Please design the inner rail of a 90° curve for a pallet vehicle. Its middle runs at 1590 mm radius. Heights are from the floor.

- Wheels 80 wide run on top at 195, each with 8.2 kN moving and about 15 kN at rest.
- Guide rollers press on both flanks from 153 to 193. A pair leaves 97 between its faces.
- On the flank away from the curve's centre, 10 mm hold-down hooks run from 139 to 149. They reach 17 in and need 3 above them.
- Feet carry the rail at 45, every 18° from end to end, each with two M10 screws 20 either side of its middle. At a joint, one of the two lies under the next length.
- Cross ties and power-line clips take M8 screws in both flanks at 72, at 9° and every 18° after it.
- An M6 earth screw sits on the hook side at 72, 90 from each end.
- At one end, the next rail has two 8 mm pins, 20 proud, 36.5 either side of the middle and 11 below the top. At the other end, your rail holds the same two pins for the rail after it.

We need 100 a year, for indoor use.

The groove, the flanks and the running face are the same all along, so I extrude the section in 6063-T6 and roll it to the curve. At 95 wide and 1590 radius the outer flank stretches 47.5/1590 = 3 %. Holes come after rolling.

The section is a 95 x 150 box with 12 mm flanks and top. Its foot is 16 thick to hold the M10 threads. Radii of 16 in the upper inside corners cut the free span of the top wall to 39 and leave metal round the pins.

The hook groove is 18 high and 20 deep. Its roof at 152 gives the 3 mm, and 10 mm of wall surrounds it, but for 7 above the upper T-slot. The flanks above it stay plain for the guide rollers. Each flank also has two T-slots.

One end has 8.2 mm holes, so that both pins go in and the flank that the jig works from steps by 0.2 at most. The other is reamed 7.98 to hold its own pins. A jig places them from the running face and the same flank on each rail. The other flank also steps by the rails' difference in width, so a ridge there is filed to a slope once they are laid.

The edges of both sawn ends are broken by 0.3. Left sharp, they would cut hands and the tyres of the rollers.

CAD program (build123d, mm):

```python
"""Inner curved rail. Origin at the curve's centre; z = 0 is the rail's underside, 45 above the floor."""

import math
from build123d import *

CURVE_R = 2000
CURVE_ANGLE = 90
GAUGE, RAIL_W, RAIL_H, RAIL_TOP = 820, 95, 150, 195
RAIL_WALL, RAIL_FOOT_WALL, RAIL_SLOT_Z = 12, 16, (92, 120)
RAIL_Z, RAIL_SCREW_Z = RAIL_TOP - RAIL_H, 72
FLANK_SINK = {6: 7, 8: 9}  # countersinks of the threads in the flanks
GROOVE_Z, GROOVE_H, GROOVE_DEEP, GROOVE_WALL = 143, 18, 20, 10  # in the flank away from the curve's centre, for the hold-down hooks
RAIL_DOWEL_DEEP = 25
RAIL_DOWEL_SLIP = 8.2  # drilled: both dowels go in, and the flank that the jig works from steps by 0.2 at most
RAIL_CORNER, RAIL_DOWELS = 16, [(s * (RAIL_W / 2 - 11), RAIL_H - 11) for s in (-1, 1)]  # they sit in the thick upper corners
CURVE_TIES = [9 + 18 * k for k in range(5)]
CURVE_FEET = [18 * k for k in range(6)]
SADDLE_SCREW_Y = 20
STRAP_END = 90
DOWEL_PRESS = 7.98
EDGE_BREAK = 0.3  # on the sawn ends, which hands and roller tyres meet
TIP_L = 1  # each end is drawn straight over this length, as the chamfer fails on revolved faces
X, Y, Z = Vector(1, 0, 0), Vector(0, 1, 0), Vector(0, 0, 1)
UP = (Align.CENTER, Align.CENTER, Align.MIN)
BOTH = (-1, 1)


def holes(d, depth, way, points):
    """Round holes that enter at the points and run along way."""
    with Locations(*[Plane(tuple(p), z_dir=way).location for p in points]):
        Cylinder(d / 2, depth, align=UP, mode=Mode.SUBTRACT)


def rail_section(inboard):
    """Extruded: a box with a flat running face, plain upper flanks for the guide rollers and two T-slots a side. The hooks' groove is on +x (1) or -x (-1)."""
    groove = (inboard * RAIL_W / 2, GROOVE_Z - RAIL_Z)
    with BuildSketch() as hollow:
        with Locations((0, RAIL_FOOT_WALL)):
            Rectangle(RAIL_W - 2 * RAIL_WALL, RAIL_H - RAIL_FOOT_WALL - RAIL_WALL, align=(Align.CENTER, Align.MIN))
        fillet(hollow.vertices().group_by(Axis.Y)[-1], RAIL_CORNER)
        fillet(hollow.vertices().group_by(Axis.Y)[0], 5)
        with Locations(groove):
            RectangleRounded(2 * (GROOVE_DEEP + GROOVE_WALL), GROOVE_H + 2 * GROOVE_WALL, GROOVE_WALL, mode=Mode.SUBTRACT)
    with BuildSketch() as section:
        RectangleRounded(RAIL_W, RAIL_H, 2, align=(Align.CENTER, Align.MIN))
        add(hollow.sketch, mode=Mode.SUBTRACT)
        with Locations(groove):
            RectangleRounded(2 * GROOVE_DEEP, GROOVE_H, 1, mode=Mode.SUBTRACT)
        with Locations(*[(s * RAIL_W / 2, z - RAIL_Z) for s in BOTH for z in RAIL_SLOT_Z]):
            Rectangle(8, 8, mode=Mode.SUBTRACT)
        with Locations(*[(s * (RAIL_W / 2 - 5), z - RAIL_Z) for s in BOTH for z in RAIL_SLOT_Z]):
            Rectangle(4, 14, mode=Mode.SUBTRACT)
    return section.sketch


def flank_hole(d, middle, out):
    """A thread with a countersunk mouth in the flank that faces out."""
    with Locations(Plane(middle + out * (RAIL_W / 2 + 1) + Z * (RAIL_SCREW_Z - RAIL_Z), z_dir=out).location):
        CounterSinkHole(d / 2, FLANK_SINK[d] / 2 + 1, RAIL_WALL + 2, 90)


def tie_holes(middle, across):
    """M8 in both flanks."""
    for s in BOTH:
        flank_hole(8, middle, across * s)


def dowel_holes(d, middle, way):
    """In an end of a rail."""
    holes(d, RAIL_DOWEL_DEEP, way, [middle + way.cross(Z) * x + Z * z for x, z in RAIL_DOWELS])


def rail_tip(inboard, way):
    """The last piece of a rail, which runs along way to the sawn end."""
    with BuildPart() as tip:
        extrude(Plane.XZ * rail_section(inboard), TIP_L, dir=way)
        chamfer(tip.faces().sort_by(Axis((0, 0, 0), way))[-1].edges(), EDGE_BREAK)
    return tip.part


inboard = 1

radius = CURVE_R - inboard * GAUGE / 2
saddles = [Vector(radius, e * SADDLE_SCREW_Y).rotate(Axis.Z, angle) for angle in CURVE_FEET for e in BOTH][1:-1]
strap = math.degrees(STRAP_END / radius)
tip = math.degrees(TIP_L / (radius - RAIL_W / 2))  # so that no part of an end stands past its joint
with BuildPart() as rail:
    revolve(Rot(0, 0, tip) * (Plane.XZ * Pos(radius, 0) * rail_section(inboard)), Axis.Z, CURVE_ANGLE - 2 * tip)
    for angle, way in ((tip, -Y), (CURVE_ANGLE - tip, Y)):
        add(Rot(0, 0, angle) * Pos(radius, 0) * rail_tip(inboard, way))
    for across in (X.rotate(Axis.Z, angle) for angle in CURVE_TIES):
        tie_holes(across * radius, across)
    for across in (X.rotate(Axis.Z, angle) for angle in (strap, CURVE_ANGLE - strap)):
        flank_hole(6, across * radius, across * inboard)  # M6, the earth wire across a joint
    holes(10, RAIL_FOOT_WALL, Z, saddles)  # M10
    dowel_holes(RAIL_DOWEL_SLIP, X * radius, Y)
    dowel_holes(DOWEL_PRESS, X.rotate(Axis.Z, CURVE_ANGLE) * radius, -Y.rotate(Axis.Z, CURVE_ANGLE))

result = rail.part
```
